Design the hand lever that shuts a guitar capo. Datum: its pivot, x toward the tip, z toward the jaw.
- Pivot: a pin of 2.5 mm, stepping to 2.0 mm in the far side, through a bar 4.8 x 4.2 mm that ends 2.4 mm past the pin. The lever swings almost 180 degrees.
- Screw: No. 10-32, along z at x = 8.5, thrust 110 N, at times double. A 6.5 mm coil spring round it presses up at z = -1.
- Leaf spring, 0.76 mm thick: it lies at z = 3.4, held by a 2 mm rivet at x = 29.2 with a 4.4 mm head below and a tail 0.8 mm high above. It is 8.2 mm wide from x = 32.2, narrows to 3.8 between 21.7 and 17.2, and needs guiding there. Past a crank, its end, inward of x = 14, is 8.7 mm wide with its lower edges rounded to 1.9 mm, and sinks to z = 4.2.
- Jaw: its tip ends at x = 40, and its bumper rests on the lever at x = 35, z = 4.7.

Closing takes 500 N·mm; a finger gives 40 N at most. 30,000 a year, in sweat.

At 46 mm long, the lever needs 500 / 46 = 11 N to close, and its tip reaches 6 mm past the jaw's. The tip turns away from the jaw, so a finger can get behind it.

It is brass, forged on its side because the outline is all in the side view, with 3 degrees of draft from the middle. It is 10 mm wide and deepest near the pivot, where the screw needs thread: 5.2 mm, or six and a half turns. Tumbling and nickel plating follow.

Milling does the rest. The fork is 5.0 mm wide, and its root at 4.4 mm clears the bar's corners, which swing at 3.2 mm. The leaf lies in a recess 8.4 mm wide, whose 4.0 mm middle keeps the waist straight. The recess is deep enough to sink the rivet's tail below the lever's top. A flat at z = 4.2 receives the leaf's end. Double thrust brings the brass near yield, which is to be tested. Round seats below take the coil spring and the rivet's head.

CAD program (FreeCAD, mm):

```python
"""Lever: origin at its pivot, z toward the jaw, but x away from the tip, so the brief's x is negative here."""

import math

import FreeCAD as App
import Part
from FreeCAD import Vector

BAR_WIDTH = 4.8
EDGE_R = 0.6
FORK_WIDTH = BAR_WIDTH + 0.2
LEVER_WIDTH = 10
DRAFT = 3
LEVER_OUTLINE = [(-51.3, -3.5, 0.9), (-36, 0.7, 50), (-22.5, 1.5, 50), (-12, -0.6, 30), (-5, -3.7, 8),
                 (3.3, -3.8, 3.1), (3.3, 1.4, 3), (-6, 5.6, 20), (-37.5, 4.9, 20)]
NOSE_X, NOSE_R = -41, 6
LEVER_FORK = 4.4  # root from the pivot
CORNER_R = 2.1  # in the fork and the recesses
SCREW_X, LEAF_RIVET_X = -8.5, -29.2
RECESS_Z, RECESS_WIDTH = 3.4, 8.4  # sinks the leaf and its rivet below the lever's top
RECESSES = [(-32.3, -20.5), (-17.5, -12)]  # from and to in x, for the leaf's root and for its crank
GUIDE_WIDTH = 4  # between them, for the leaf's waist
FLAT_Z, FLAT_END = 4.2, -14.7  # the leaf's wide end sinks to this on the thickest neck
SPRING_SEAT_D, SPRING_SEAT_Z = 6.8, -1
RIVET_SEAT_D, RIVET_SEAT_Z = 4.6, 1.3
THREAD_D = 4.83
LEVER_SHANK = 2.5
LEAF_SHANK = 2
RIVET_PLAY = 0.1
RIVET_STEP = 0.5  # shank less tail


def pivot_holes(shank):
    """Diameters in the far lug, for the tail, and in the near lug, for the shank."""
    return round(shank - RIVET_STEP + RIVET_PLAY, 2), round(shank + RIVET_PLAY, 2)


def rounded_box(length, width, height, origin, radius):
    """Box with its upright edges rounded."""
    box = Part.makeBox(length, width, height, origin)
    return box.makeFillet(radius, [e for e in box.Edges if e.BoundBox.ZLength > height / 2])


def upright_cylinder(diameter, height, base):
    """Cylinder with its seam to the side, clear of the ridge along the lever's middle."""
    cylinder = Part.makeCylinder(diameter / 2, height, base)
    cylinder.rotate(base, Vector(0, 0, 1), 90)
    return cylinder


def make_drafted_half():
    """The outline from y = 0 to -LEVER_WIDTH, its walls leaning inward: a cone at each corner, planes between."""
    outward = Vector(0, -1, 0)
    inset = LEVER_WIDTH * math.tan(math.radians(DRAFT))
    points = [Vector(x, 0, z) for x, z, _ in LEVER_OUTLINE]
    count = len(points)
    walls = []
    ends = []  # per corner: start and end of its arc, each at the middle and at the side
    for i, (_, _, radius) in enumerate(LEVER_OUTLINE):
        before = (points[i] - points[i - 1]).normalize()
        after = (points[(i + 1) % count] - points[i]).normalize()
        turn = before.getAngle(after)
        axis = before.cross(after).normalize()
        reach = radius * math.tan(turn / 2)
        start = points[i] - before * reach
        end = points[i] + after * reach
        start_side = start + outward * LEVER_WIDTH + outward.cross(before) * inset
        end_side = end + outward * LEVER_WIDTH + outward.cross(after) * inset
        centre = start + axis.cross(before) * radius
        corner = Part.makeLine(start, start_side).revolve(centre, axis, math.degrees(turn)).Faces[0]
        # turn the cone's seam to its far side, clear of the wall
        u_start, u_end, v_start, v_end = corner.ParameterRange
        cone = corner.Surface
        cone.rotate(App.Placement(centre, App.Rotation(axis, 180)))
        walls.append(cone.toShape(u_start + math.pi, u_end + math.pi, v_start, v_end))
        ends.append((start, start_side, end, end_side))
    for i in range(count):
        _, _, a, a_side = ends[i - 1]
        b, b_side, _, _ = ends[i]
        walls.append(Part.Face(Part.makePolygon([a, b, b_side, a_side, a])))

    caps = []
    for y in (0, -LEVER_WIDTH):
        rim = [e for wall in walls for e in wall.Edges if all(abs(v.Y - y) < 1e-6 for v in e.Vertexes)]
        caps.append(Part.Face(Part.Wire(Part.sortEdges(rim)[0])))
    shell = Part.Shell(walls + caps)
    shell.sewShape()
    return Part.makeSolid(shell)


def make_lever_forging():
    """Forged on its side, with draft both ways from its middle."""
    nose = rounded_box(
        -2 * NOSE_X, 3 * NOSE_R, 2 * LEVER_WIDTH,
        Vector(NOSE_X - NOSE_R, -LEVER_WIDTH / 2, -LEVER_WIDTH), NOSE_R
    )
    half = make_drafted_half().common(nose).Solids[0]
    side = min(half.Faces, key=lambda face: face.CenterOfMass.y)
    half = half.makeFillet(EDGE_R, [e for e in side.Edges if e.BoundBox.XLength > 0.001])
    return half.fuse(half.mirror(Vector(0, 0, 0), Vector(0, 1, 0))).removeSplitter()


lever = make_lever_forging()

fork = rounded_box(
    3 * LEVER_FORK, FORK_WIDTH, 2 * LEVER_WIDTH,
    Vector(-LEVER_FORK, -FORK_WIDTH / 2, -LEVER_WIDTH), CORNER_R
)
lever = lever.cut(fork)

for start, end in RECESSES:
    recess = rounded_box(
        end - start, RECESS_WIDTH, LEVER_WIDTH,
        Vector(start, -RECESS_WIDTH / 2, RECESS_Z), CORNER_R
    )
    lever = lever.cut(recess)
guide = Part.makeBox(
    FLAT_END - LEAF_RIVET_X, GUIDE_WIDTH, LEVER_WIDTH,
    Vector(LEAF_RIVET_X, -GUIDE_WIDTH / 2, RECESS_Z)
)
flat = Part.makeBox(
    -2 * FLAT_END, RECESS_WIDTH, LEVER_WIDTH,
    Vector(FLAT_END, -RECESS_WIDTH / 2, FLAT_Z)
)
lever = lever.cut(guide).cut(flat)

for x, z, seat_d, hole_d in [
    (SCREW_X, SPRING_SEAT_Z, SPRING_SEAT_D, THREAD_D),
    (LEAF_RIVET_X, RIVET_SEAT_Z, RIVET_SEAT_D, LEAF_SHANK + RIVET_PLAY),
]:
    seat = upright_cylinder(seat_d, LEVER_WIDTH, Vector(x, 0, z - LEVER_WIDTH))
    hole = upright_cylinder(hole_d, 2 * LEVER_WIDTH, Vector(x, 0, z - LEVER_WIDTH))
    lever = lever.cut(seat).cut(hole)

tail_d, shank_d = pivot_holes(LEVER_SHANK)
lever = (
    lever
    .cut(Part.makeCylinder(tail_d / 2, LEVER_WIDTH, Vector(0, 0, 0), Vector(0, 1, 0)))
    .cut(Part.makeCylinder(shank_d / 2, LEVER_WIDTH, Vector(0, 0, 0), Vector(0, -1, 0)))
)

result = lever.removeSplitter()
Part.show(result)
```
